Fixed contact of a rotary switch in SF6, one per phase: 2400 a year. Datum: rotor axis, seen from the front, and the blades' middle plane.

- Two blades, each 30 x 6, stand 7 apart and reach to radius 95 with round ends. They must grip the contact straight down (closed) and 30° below the right (earthed). Open, they lie from 30° above the right to 30° below the left and need 45 mm of gap.
- The terminal, 32 across, comes from below. Its flat lies 4 behind the middle plane from radius 98 to a shoulder at 115, with an M8 thread at 106.
- An arc chute begins 22 to the left. Its M4 screw enters at 15.5 left, 106 down.
- The tank's walls are 117 to the side and 130 below, with 70 corner radii.

It carries 630 A, and 20 kA for 3 s in both positions.

One flat piece of copper can serve both positions: a knife straight down, a second at 30° below the right, a limb joining them outside the blades' reach, and a web that fills the space between. It is blanked from 8 mm plate and silvered.

The blades stand 7 apart, so 8 mm spreads them by 1. Edges rounded to R2 leave 4 mm at the rim, which leads the blades on.

The knives are 24 wide and start at radius 72. With the switch open, the gap is 84 sin 60° - 12 - 15 = 45.7 mm. Less the rounding, a knife alone has 189 mm²: 3.3 A/mm² at 630 A, 106 at 20 kA.

The limb, 26 wide, is trimmed flat at 115 to sit on the terminal's shoulder, so that the contact cannot turn on its screw. That leaves about 18 mm beside the terminal, or 141 A/mm² at 20 kA if the limb carried it alone. With no heat led away, copper at 90 °C would in 3 s reach about 800 °C there, about 330 °C at the limb's full width (98 A/mm²) and about 390 °C in a knife alone, where bare copper should stay under 200 °C.

So the web fills the space between the knives from radius 72 outward. The blades never come on from that side: they straddle the web as they do the knives, and open they stand at least 72 sin 60° - 15 = 47.4 mm from it. Beside the terminal the copper is then about 45 mm wide: 56 A/mm², which by the same sum reaches about 160 °C. A knife needs 36 mm for 70 A/mm², which stays just under 200 °C, and the web gives it more than the further 12. The current doesn't spread evenly over these widths, so the heating is to be tested in both positions.

A toe to the left carries the chute's screw.

CAD program (OpenSCAD, mm):

```openscad
// Lower contact.

$fn = 96;

TONGUE_R = 98;
CONTACT_R = 106;
SHOULDER_R = 115;
KNIFE_W = 24;
KNIFE_R = 84;
KNIFE_T = 8;
TERMINAL = 270;  // angle of the knife on the terminal
EARTH = 330;  // angle of the earthing knife
TOE = -22;
LIMB_W = 26;  // from a terminal to its earthing knife
LIMB_R = TONGUE_R + LIMB_W / 2;
CHUTE_SCREW = [-15.5, -CONTACT_R];
CORNER_R = 4;
EDGE_R = 2;
SAG = 0.01;  // of a facet on the outline and its rounded edges

function polar(radius, angle) = radius * [cos(angle), sin(angle)];

// A point given along and across the arm at an angle.
function on_arm(angle, along, aside) = polar(along, angle) + polar(aside, angle + 90);

function facets(radius, sweep) = ceil(abs(sweep) / (2 * acos(1 - SAG / abs(radius))));

// Centres of the corner fillets
side = KNIFE_W / 2 + CORNER_R;
neck = -sqrt(pow(LIMB_W / 2 + CORNER_R, 2) - side * side);
neck_angle = atan2(side, neck);
foot_y = -SHOULDER_R + CORNER_R;
foot_x = sqrt(pow(LIMB_R + LIMB_W / 2 - CORNER_R, 2) - foot_y * foot_y);
foot_angle = 360 + atan2(foot_y, foot_x);

// The outline, counterclockwise: centre, radius, first and last angle of the
// outward normal. Hollow arcs have a negative radius; straight edges join the arcs.
arcs = [
    // the foot bears on the terminal's shoulder
    [[TOE + CORNER_R, foot_y], CORNER_R, 180, 270],
    [[foot_x, foot_y], CORNER_R, 270, foot_angle],
    // the limb to an earthing knife carries the fault current
    [[0, 0], LIMB_R + LIMB_W / 2, foot_angle, EARTH],
    [polar(LIMB_R, EARTH), LIMB_W / 2, EARTH, EARTH + neck_angle],
    [on_arm(EARTH, LIMB_R + neck, side), -CORNER_R, EARTH + neck_angle, EARTH + 90],
    // earthing knife
    [polar(KNIFE_R, EARTH), KNIFE_W / 2, EARTH + 90, EARTH + 180],
    // the web between the knives keeps them and the limb cool in a fault
    [[0, 0], -(KNIFE_R - KNIFE_W / 2), EARTH + 180, TERMINAL + 180],
    // knife on the terminal
    [polar(KNIFE_R, TERMINAL), KNIFE_W / 2, TERMINAL + 180, TERMINAL + 270],
    // toe
    [[-side, -TONGUE_R + CORNER_R], -CORNER_R, 540, 450],
    [[TOE + CORNER_R, -TONGUE_R - CORNER_R], CORNER_R, 450, 540]
];

function rim_point(s, inset = 0) = s[0] + polar(s[1] - inset, s[2]);

// Its rounded edges lead the blades on and keep the field even.
module contact_blank() {
    stations = [
        for (a = arcs)
            let (n = facets(a[1], a[3] - a[2]))
                for (k = [0:n]) [a[0], a[1], a[2] + (a[3] - a[2]) * k / n]
    ];
    count = len(stations);
    // where arcs run into each other, their common point counts once
    rim = [
        for (i = [0:count - 1])
            if (norm(rim_point(stations[i]) - rim_point(stations[(i + 1) % count])) > 0.0001)
                stations[i]
    ];
    n = len(rim);

    steps = facets(EDGE_R, 90);
    flank = KNIFE_T / 2 - EDGE_R;
    // inset and height of each layer
    layers = [
        for (end = [-1, 1], k = [0:steps])
            let (t = 90 * (end < 0 ? k - steps : k) / steps)
                [EDGE_R * (1 - cos(t)), end * flank + EDGE_R * sin(t)]
    ];
    m = len(layers);

    points = [
        for (l = layers, s = rim)
            let (p = rim_point(s, l[0])) [p[0], p[1], l[1]]
    ];
    sides = [
        for (j = [0:m - 2], i = [0:n - 1])
            let (
                a = j * n + i,
                b = j * n + (i + 1) % n,
                c = b + n,
                d = a + n
            )
                for (f = [[a, d, c], [a, c, b]]) f
    ];
    bottom = [for (i = [0:n - 1]) i];
    top = [for (i = [0:n - 1]) m * n - 1 - i];

    polyhedron(points = points, faces = concat([bottom, top], sides), convexity = 6);
}

module hole(d, place) {
    translate([place[0], place[1], -KNIFE_T])
        cylinder(d = d, h = 2 * KNIFE_T);
}

module contact() {
    difference() {
        contact_blank();
        hole(8.4, [0, -CONTACT_R]);
        hole(4, CHUTE_SCREW);
    }
}

contact();
```
